- Seats a pair of leg joints under the table of a motion platform and fixes their distance and angle.
- The table is 10 mm thick, flat, and gets no pockets. It has M5 threads for the joint screws and two 5.1 mm dowel holes.
- Datum: the middle of the pair, on the table's underside. The dowel holes lie 16 mm either way along the radial line; the table's edge is at least 35 mm outward from the datum.
- Joints: two steel bases, 42 mm (radial) × 44 mm and 8 mm thick with corners of 5 mm radius, centred 40 mm to either side. Each has four M5 × 25 screws at 28 × 31 mm.
- Load: up to 1,350 N from each leg, at up to 65 degrees to the table's normal.
- 90 a year, indoors.

The table stays a plain cut plate, so the accurate seats move into this small block, which fits any mill. It is 130 × 48 × 10 mm in 6061, anodised.

Two recesses, 2 mm deep and 0.2 mm larger than the bases, set the joints 80 mm apart and keep them parallel. They and the dowel holes are cut in one set-up, so their positions don't depend on clamping. About 2.9 mm of rim remains round the recesses.

The joint screws pass through 5.5 mm holes into the table. They hold joint and mount together, so the mount needs no screws of its own; 25 − 8 − 8 = 9 mm of thread engages.

Two pressed 5 mm dowels place the mount on the table. If both legs pushed sideways with 1,224 N and the screws' friction gave nothing, the dowels would see 2,448 / 39 = 63 MPa in shear.

The model, in CadQuery:

```python
"""Upper mount, drawn upside down: x is radial, the joints' face lies at z = 0, and the table's underside, with the brief's datum, at z = -10."""

import cadquery as cq

CLEAR = {3: 3.4, 4: 4.5, 5: 5.5}
YOKE_W = 42
YOKE_L = 44
YOKE_R = 5
YOKE_BOLTS = (28, 31)
RECESS, RECESS_PLAY = 2, 0.2  # each yoke sits in a recess that locates and clocks it
TOP_PAIR = 80
MOUNT_L, MOUNT_W, MOUNT_T, MOUNT_R = 130, 48, 10, 4
DOWEL_D = 5
DOWEL_SPAN = 32


def grid(width, height, x=0, y=0):
    """The corners of a rectangle."""
    return [(x + a * width / 2, y + b * height / 2) for a, b in ((1, 1), (-1, 1), (-1, -1), (1, -1))]


def row(pitch, count):
    return [(k - (count - 1) / 2) * pitch for k in range(count)]


def yoke_recess():
    return (
        cq.Workplane("XY")
        .rect(YOKE_W + RECESS_PLAY, YOKE_L + RECESS_PLAY)
        .extrude(-RECESS)
        .edges("|Z")
        .fillet(YOKE_R - 1)
    )


def pair_bolts(spacing):
    return [bolt for y in row(spacing, 2) for bolt in grid(*YOKE_BOLTS, y=y)]


MOUNT_DOWELS = [(x, 0) for x in row(DOWEL_SPAN, 2)]

mount = cq.Workplane("XY").rect(MOUNT_W, MOUNT_L).extrude(-MOUNT_T).edges("|Z").fillet(MOUNT_R)
for y in row(TOP_PAIR, 2):
    mount = mount.cut(yoke_recess().translate((0, y, 0)))
mount = (
    mount.copyWorkplane(cq.Workplane("XY"))
    .pushPoints(pair_bolts(TOP_PAIR))
    .hole(CLEAR[5])
    .copyWorkplane(cq.Workplane("XY"))
    .pushPoints(MOUNT_DOWELS)
    .hole(DOWEL_D - 0.02)
)

result = mount
```
